- Keeps rain and hose spray (IP65) out of a small cable terminal box on an outdoor machine.
- Datum: centre of the box, x along its length.
- The box is 84 x 44 mm outside. Its opening runs from x = −38 to +34 and y = −18 to +18, with its corners cut off by 8.5 mm at the −x end and 6 mm at the +x end.
- In each outer corner a triangular post with 12 mm legs stands 1 mm above the rim. The flat lid stops on these posts and is screwed to them.
- The lid is opened for repairs and closed again on the same seal.
- 600 a year.

The posts fix the gap at 1 mm, so thickness decides the sealing pressure. Closed-cell foam of 1.5 mm is squeezed by a third, soft enough for a thin lid with only four screws. Solid rubber would need far more force for the same squeeze.

The outline follows the box but cuts across the corners, about 0.2 mm clear of the posts. All screws therefore stay outside the sealed line, and the gasket needs no holes. The inside follows the opening. That leaves 4 mm of foam along the sides, 8 mm at the +x end, and 3 mm at the narrowest place, behind the posts at the −x end. It is a flat shape, laser cut from sheet without a tool.

The model, in CadQuery:

```python
"""Terminal gasket."""

import cadquery as cq

BOX_L = 84
BOX_W = 44
BOX_WALL = 4
BOX_END_WALL = 8
BOX_GASKET_T = 1.5
BOX_POST = 12


def terminal_room(z, height):
    """The inside of a terminal box, clear of its four corner posts."""
    return (
        cq.Workplane("XY", origin=((BOX_WALL - BOX_END_WALL) / 2, 0, z))
        .rect(BOX_L - BOX_WALL - BOX_END_WALL, BOX_W - 2 * BOX_WALL)
        .extrude(height)
        .edges("|Z").edges("<X").chamfer(8.5)
        .edges("|Z").edges(">X").chamfer(6)
        .edges("|Z").fillet(5.5)
    )


def terminal_rim(z, height, wider=0, clear=0):
    """A terminal box's outline without its corner posts."""
    return (
        cq.Workplane("XY", origin=(0, 0, z))
        .rect(BOX_L + 2 * wider, BOX_W + 2 * wider)
        .extrude(height)
        .edges("|Z").chamfer(BOX_POST + 2 * wider + clear)
    )


gasket = terminal_rim(0, BOX_GASKET_T, clear=0.3).cut(terminal_room(0, BOX_GASKET_T))

result = gasket
```
